This is the rotating top of a drone's outrunner motor. It ties shaft, magnet ring and propeller together.

Datum: the steel magnet ring's upper end face, z up.
- Ring: 57 mm bore, 60 mm outside; magnets start 1 mm below its end.
- Shaft: 5.00 mm seat, with a head 7 mm across from z 6.0 to 7.4 and a 4 mm pilot above.
- Propeller: 20 mm hub on a seat at z 7.5, two M3 at 12 mm. Its screws reach 4.5 mm below the seat.
- Standing still underneath: windings up to z 1.2, a 17 mm bearing tube up to z 1.1.
- Bearing spring, 5.4 x 7 mm: its top must bear on your part at z 1.3.

Peak values are 31 N of lift, 0.7 N m and 5,600 rpm. The windings carry 16 A for long spells and need air. Rain gets in. 2,000 a year.

Everything on this part has to run true to the shaft, so its seats are turned in line, from 6061 bar: light, and not magnetic.

A skirt of 56.96 mm enters the ring by 0.9 mm and centres it for gluing. The shaft's bore is 4.97 mm, a press of 0.03 mm over 4.7 mm. Above it a 7.2 mm recess takes the shaft's head. The propeller's lift pushes the bell up against that head, so lift doesn't rest on the press fit alone.

The roof is 1.2 mm thick and clears the windings by 1.1 mm. In the middle a boss 7 mm across reaches down to the spring, 0.2 mm above the standing tube. On top a 20 mm hub makes the propeller's seat. Its two M3 threads are 5.2 mm deep, so the screws don't come through to the bearing tube below them.

Ten milled slots, 9.5 mm wide, open 1.8 mm above the ring and let warm air out.

CAD program (FreeCAD, mm):

```python
"""Motor bell, z up. The brief's datum, the magnet ring's upper end face, lies at z = 21.5 here."""

import FreeCAD as App
import Part
from FreeCAD import Vector

POD_D = 60
PROP_PITCH = 12
FLUX_BORE = 57
PROP_SEAT_Z, BELL_ROOF_Z, BELL_SKIRT_D, BELL_HUB_D, BELL_HUB_Z = 29, 23.8, 55, 7, 22.8
BELL_OUTSIDE = [(FLUX_BORE - 0.04, 20.6), (FLUX_BORE - 0.04, 21.5), (60, 21.5), (60, 24.4), (58.8, 25), (20, 25), (20, 28.7), (19.4, PROP_SEAT_Z)]
BELL_INSIDE = [(4.97, 20.6), (4.97, 27.5), (7.2, 27.5), (7.2, PROP_SEAT_Z)]
VENTS, VENT_W, VENT_TOP = 10, 9.5, 23.3


def section(outside, inside):
    """Half the section of a turned piece, to revolve about z."""
    points = [Vector(d / 2, 0, z) for d, z in [*outside, *inside[::-1]]]
    return Part.Face(Part.makePolygon([*points, points[0]]))


bell = section(BELL_OUTSIDE, BELL_INSIDE).revolve(Vector(0, 0, 0), Vector(0, 0, 1), 360)

recess = Part.makeCylinder(BELL_SKIRT_D / 2, 9, Vector(0, 0, BELL_ROOF_Z - 9))
hub = Part.makeCylinder(BELL_HUB_D / 2, 9, Vector(0, 0, BELL_ROOF_Z - 9))
bell = bell.cut(recess.cut(hub))
bell = bell.cut(Part.makeCylinder(10, BELL_HUB_Z))  # a wave spring under the hub preloads both bearings, and takes up the scatter of their stack

vent = Part.makeBox(10, VENT_W, 9, Vector(POD_D / 2 - 2 - 5, -VENT_W / 2, VENT_TOP - 9))
for i in range(VENTS):
    bell = bell.cut(vent.rotated(Vector(0, 0, 0), Vector(0, 0, 1), i * 360 / VENTS))

for x in (-PROP_PITCH / 2, PROP_PITCH / 2):
    bell = bell.cut(Part.makeCylinder(1.5, 40, Vector(x, 0, 0)))

result = bell.removeSplitter()
Part.show(result)
```
